This is the left side member of a spraying quadcopter's frame. Datum: its centre, x outward, y to the tail, z up. The neighbours need faces 30 mm apart in x and 70 in z, over y ±280.

M6 bolts cross it in x at y ±200 and ±260, z ±25.5, and clamp cross members and battery cradle inside, arm seats outside.

M4 screws:
- outer face, stow clips: y ±116 and ±146, z ±20
- inner face, tank guides: y −150.7 and 90.7, z ±14
- underside (x, y), foot plates: (−6, ±163), (0, ±228); trays: (0, ±250); tank catch: (−3.5, −50), (−3.5, −22)
- top, covers: (0, −193), (0, 253)

Leads and a hose run inside it and leave for the arm seats at y ±200, stacked 29 mm high. Each arm lifts 432 N at y ±725. The tank presses 620 N on top in a hard landing. Rain and crop chemicals. 400 a year.

The beam must bend little, take threads on all four sides and let leads through, so I saw it from 30 × 70 × 4 mm box section in 6061-T6, 560 mm long. Two arms lifting 432 N at 725 mm give 313 N m, or 26 MPa on 12.0 cm³.

The 4 mm wall holds over five turns of an M4 thread, so no inserts are needed. An M6 bolt would pull the hollow section together. Its hole is therefore 10.1 mm in the inner wall, to let in a spacer tube, and 6.6 mm in the outer wall, where the tube stops.

The cable ports, 56 × 36 mm with 8 mm corners, are milled through the outer wall only. They leave 3 mm or more above and below the leads, and 4.2 mm of metal to the bolt holes. All other holes are drilled in a jig. The beam is anodised against the chemicals.

The part in CadQuery (millimetres):

```python
"""Left beam, drawn at its place in the aircraft: the brief's datum, the beam's centre, lies at (159, 0, 512)."""

import cadquery as cq

SIDES = (1, -1)
CLEAR = {6: 6.6}
TAPPED = 4


ARM_Z = 512
BEAM_W, BEAM_H, BEAM_WALL, BEAM_R, BEAM_X, BEAM_END = 30, 70, 4, 0.4, 159, 280
BEAM_IN, BEAM_OUT = BEAM_X - BEAM_W / 2, BEAM_X + BEAM_W / 2
DECK_LO, DECK_HI = ARM_Z - BEAM_H / 2, ARM_Z + BEAM_H / 2
BORE_R = 0.3
BOLT_Y = (200, 260)
BOLT_Z = 25.5
CRUSH_D = 10
PORT_Y, PORT_L, PORT_H, PORT_R = 200, 56, 36, 8  # cable way from beam to seat
CROSS_BOLT = 22
CROSS_SCREW = 15
WEB_Y = {end: y - CROSS_BOLT for end, y in zip((-1, 1), BOLT_Y)}  # nose, tail
FLANGE_Y = {end: end * (y + CROSS_SCREW) for end, y in WEB_Y.items()}
FOOT_SCREWS = [(153, 163), (BEAM_X, 228)]
CLIP_Y = 131
CLIP_SCREWS = [(y, z) for y in (-15, 15) for z in (-20, 20)]
TRAY_SCREW_Y = 250
TANK_Y = -36
TANK_HALF, TANK_BEVEL = 140, {-1: 92, 1: 104}  # each corner is bevelled at 45 degrees from there
BLOCK_PLAY = 0.7
BLOCK_SCREW = (26, 14)
LOCK_X = BEAM_IN
LOCK_SIZE = (20, 42, 26)
LOCK_SCREW = 14


def block_y(end):
    """Where the line of the tank's bevel meets the beam's inner face."""
    return TANK_Y + end * (TANK_BEVEL[end] - (BEAM_IN - TANK_HALF) + BLOCK_PLAY)


def drill(plane, points, d, depth=BEAM_WALL):
    return plane.pushPoints(points).circle(d / 2).extrude(depth)


# the low side of each wall
inner = cq.Workplane("YZ", origin=(BEAM_IN, 0, ARM_Z))
outer = cq.Workplane("YZ", origin=(BEAM_OUT - BEAM_WALL, 0, ARM_Z))
bottom = cq.Workplane("XY", origin=(0, 0, DECK_LO))
top = cq.Workplane("XY", origin=(0, 0, DECK_HI - BEAM_WALL))

bolts = [(end * y, z) for end in SIDES for y in BOLT_Y for z in (-BOLT_Z, BOLT_Z)]
clips = [(end * CLIP_Y + y, z) for end in SIDES for y, z in CLIP_SCREWS]
blocks = [(block_y(end) + end * BLOCK_SCREW[0], side * BLOCK_SCREW[1]) for end in SIDES for side in SIDES]
locks = [(LOCK_X + LOCK_SIZE[0] / 2 + 1.5, TANK_Y + side * LOCK_SCREW) for side in SIDES]
flanges = [(BEAM_X, FLANGE_Y[end]) for end in SIDES]
feet = [(x, end * y) for end in SIDES for x, y in [*FOOT_SCREWS, (BEAM_X, TRAY_SCREW_Y)]]

# rectangular tube
centre = cq.Workplane("XY", origin=(BEAM_X, 0, ARM_Z))
hollow = (
    centre.box(BEAM_W - 2 * BEAM_WALL, 2 * BEAM_END, BEAM_H - 2 * BEAM_WALL)
    .edges("|Y")
    .fillet(BORE_R)
)
beam = centre.box(BEAM_W, 2 * BEAM_END, BEAM_H).edges("|Y").fillet(BEAM_R).cut(hollow)

# cable ways
ports = (
    outer.pushPoints([(end * PORT_Y, 0) for end in SIDES])
    .rect(PORT_L, PORT_H)
    .extrude(BEAM_WALL)
    .edges("|X")
    .fillet(PORT_R)
)
beam = beam.cut(ports)

# bolts across the beam, with room for the crush tubes in the inner wall
beam = beam.cut(drill(inner, bolts, CLEAR[6], BEAM_W))
beam = beam.cut(drill(inner, bolts, CRUSH_D + 0.1))

# tapped holes
beam = (
    beam.cut(drill(outer, clips, TAPPED))
    .cut(drill(inner, blocks, TAPPED))
    .cut(drill(bottom, locks + feet, TAPPED))
    .cut(drill(top, flanges, TAPPED))
)

result = beam
```
